A cage over the two rotors on one side of a palm-launched quadcopter; the same piece, turned half round, must serve the other side.

Datum: ground, midway between the two rotor axes, x outward, z up, mm.
- Rotor axes at (0, ±38). Blades: radius 31, highest point z 24.8, 23.4 at the tips.
- Frame: a rim of radius 39.3 round each rotor, underside z 21.6. It is free from straight outward to 96° on the side toward the other rotor, and to 127° on the far side.
- Light ring inside the rim: top z 25.
- Slot in the frame for location: 3.2 × 1.2 at (−1.5, 0), open below.
- Body cover inward of x −3.6: top z 25.15.
- Room: x up to 40.5.
- A palm presses with 5 N from above; no blade may be touched.
- Taken off and refitted by hand, outdoors and in damp air. 400,000 a year.

Damp air argues against nylon, so I mould the guard in polypropylene with 30 % glass, which is stiff and hardly swells.

Over each rotor lie two hoops, 46 and 15 mm across, on four spokes. The bars are only 1.3 mm wide to let air through, but 2.1 mm deep. Stiffness grows with the cube of depth, so they are four times as stiff as square ones. The lattice is domed to z 32.7 and clears the blades by 4.4 mm under the large hoop. I estimate that 5.6 N brings that hoop down to them; this has to be tested.

A rim of radius 40.5 drops over the frame's rim, with two clips a rotor that reach about 0.75 mm under it. The clips sit on the outer and end sides only, so the guard could slide outward off them. A 3 × 1 mm tongue under the bridge between the rotors stands in the slot and prevents that.

The piece is symmetric end to end, so one mould serves both sides.

The model, in build123d:

```python
"""Guard. One side's guard over both its rotors; the origin lies midway between them. Glass-filled PP, which is stiff and doesn't swell in damp air."""

import math
from build123d import *

ROTOR_X, ROTOR_Y = 52, 38
RING_R = 39.3
FLANGE_Z = 21.6
RING_TOP = 25
WEB_TOP = 25.15
RING_TO = 127
GUARD_R, GUARD_BAR, GUARD_DEPTH = 40.5, 1.3, 2.1
GUARD_TOP, GUARD_FALL = 32.9, 5.6  # the dome's height, and its fall to the middle between the rotors
HOOP_RS, SPOKE_ANGLES = (7.4, 23), (117, 45, -56, -96)
RIM_Z, RIM_TOP = 22.5, 25.4
BRIDGE_FROM, BRIDGE_TO, BRIDGE_W = 47.2, 71.2, 3.4
CLIP_ANGLES, CLIP_SPAN, CLIP_BARB, CLIP_PLAY = (104, -8), 13, 0.8, 0.2
TONGUE_X, TONGUE_L, TONGUE_T, TONGUE_Z = 50.5, 3, 1, 19.6  # under the bridge, in a slot of the frame: the guard can't slide off its clips


def polar(r, angle, about=(0, 0)):
    return about[0] + r * math.cos(math.radians(angle)), about[1] + r * math.sin(math.radians(angle))


def profile(*steps):
    """A closed face in the XY plane. A step is a corner, or a list [control point, end] for a blend to that end."""
    edges, here = [], Vector(steps[0])
    for step in (*steps[1:], steps[0]):
        points = [Vector(p) for p in (step if isinstance(step, list) else [step])]
        if (points[-1] - here).length > 1e-6:
            edges.append(Edge.make_bezier(here, *points) if len(points) > 1 else Edge.make_line(here, points[0]))
        here = points[-1]
    return Face(Wire(edges))


def level(z, face):
    return face.moved(Location((0, 0, z)))


def prism(face, z0, z1):
    return Solid.extrude(level(z0, face), (0, 0, z1 - z0))


def turned(*steps, start=0, span=360):
    """The profile (radius, z) revolved about z."""
    return Solid.revolve(Plane.XZ * profile(*steps), span, Axis.Z).rotate(Axis.Z, start)


def rounded(w, l, r=0, at=(0, 0)):
    with BuildSketch() as sketch:
        with Locations(at):
            RectangleRounded(w, l, r) if r else Rectangle(w, l)
    return sketch.face()


def block(x0, x1, y0, y1, z0, z1):
    return Solid.make_box(abs(x1 - x0), abs(y1 - y0), abs(z1 - z0), Plane((min(x0, x1), min(y0, y1), min(z0, z1))))


def lofted(faces, ruled=False):
    return Solid.make_loft([face.outer_wire() for face in faces], ruled)


def guard_z(r):
    return GUARD_TOP - GUARD_FALL * (r / ROTOR_Y) ** 2


def guard_clips(*steps):
    return [turned(*steps, start=angle - CLIP_SPAN / 2, span=CLIP_SPAN) for angle in CLIP_ANGLES]


knee, inner = ROTOR_Y, RING_R + 0.15
dome = turned((4, guard_z(4)), [((4 + knee) / 2, GUARD_TOP - GUARD_FALL * 4 / knee), (knee, guard_z(knee))], [(GUARD_R - 0.1, guard_z(GUARD_R)), (GUARD_R - 0.05, RIM_TOP - 0.2)],
              (GUARD_R - 0.05, RING_TOP), (knee, RING_TOP), (knee - 2, guard_z(knee - 2) - GUARD_DEPTH),
              [((2 + knee) / 2, GUARD_TOP - GUARD_DEPTH - GUARD_FALL * 4 * (knee - 2) / knee**2), (4, guard_z(4) - GUARD_DEPTH)])
with BuildSketch() as lattice:
    for angle in SPOKE_ANGLES:
        with Locations(polar((HOOP_RS[0] + GUARD_R + 1) / 2, angle)):
            Rectangle(GUARD_R + 1 - HOOP_RS[0], GUARD_BAR, rotation=angle)
    for r in HOOP_RS:
        add(Face(Wire.make_circle(r + GUARD_BAR / 2), [Wire.make_circle(r - GUARD_BAR / 2)]))
    fillet(lattice.vertices().filter_by(lambda v: HOOP_RS[0] < math.hypot(v.X, v.Y) < GUARD_R), 0.7)
with BuildPart() as cage:
    extrude(lattice.sketch, amount=40)
    add(dome, mode=Mode.INTERSECT)
    add(turned((inner + 0.05, RIM_Z), (GUARD_R - 0.05, RIM_Z), (GUARD_R, RIM_TOP - 0.5), [(GUARD_R, RIM_TOP), (GUARD_R - 0.5, RIM_TOP)], (inner, RIM_TOP), start=-90, span=RING_TO + 90))
    catch = FLANGE_Z - CLIP_PLAY
    add(guard_clips((inner + 0.02, RIM_Z + 0.3), (inner, catch), (RING_R - CLIP_BARB, catch), (RING_R - CLIP_BARB, catch - 0.3), (inner + 0.1, catch - 1.3), (GUARD_R - 0.15, catch - 1.3), (GUARD_R - 0.08, RIM_Z + 0.3)))
    add(block(-50, 50, -50, -ROTOR_Y, 0, 40), mode=Mode.SUBTRACT)
with BuildPart() as guard:
    add(cage.part.moved(Location((0, ROTOR_Y))))
    mirror(about=Plane.XZ)
    start, end, half = BRIDGE_FROM - ROTOR_X, BRIDGE_TO - ROTOR_X, BRIDGE_W / 2
    bridge = profile((start + 1.2, -half - 2.2), [(start + 1.6, -half), (start + 4, -half)], (end - 8, -half), [(end, -half), (end + 0.9, -6.6)], (end + 3.1, -4.5), [(end - 3.1, 0), (end + 3.1, 4.5)],
                     (end + 0.9, 6.6), [(end, half), (end - 8, half)], (start + 4, half), [(start + 1.6, half), (start + 1.2, half + 2.2)], (start, half), (start, -half))
    add(prism(bridge, RING_TOP + 0.05, guard_z(knee) - 0.2))
    add(block(start - 1, start + 1.7, -5, 5, 0, WEB_TOP + 0.05), mode=Mode.SUBTRACT)  # its inner end lies on the body cover
    tongue = lambda z, less_l, less_t: level(z, rounded(TONGUE_L - less_l, TONGUE_T - less_t, 0, (TONGUE_X - ROTOR_X, 0)))
    add(lofted([tongue(TONGUE_Z, 1.2, 0.4), tongue(TONGUE_Z + 1, 0, 0), tongue(RING_TOP + 0.5, -0.1, -0.1)], ruled=True))

result = guard.part
```
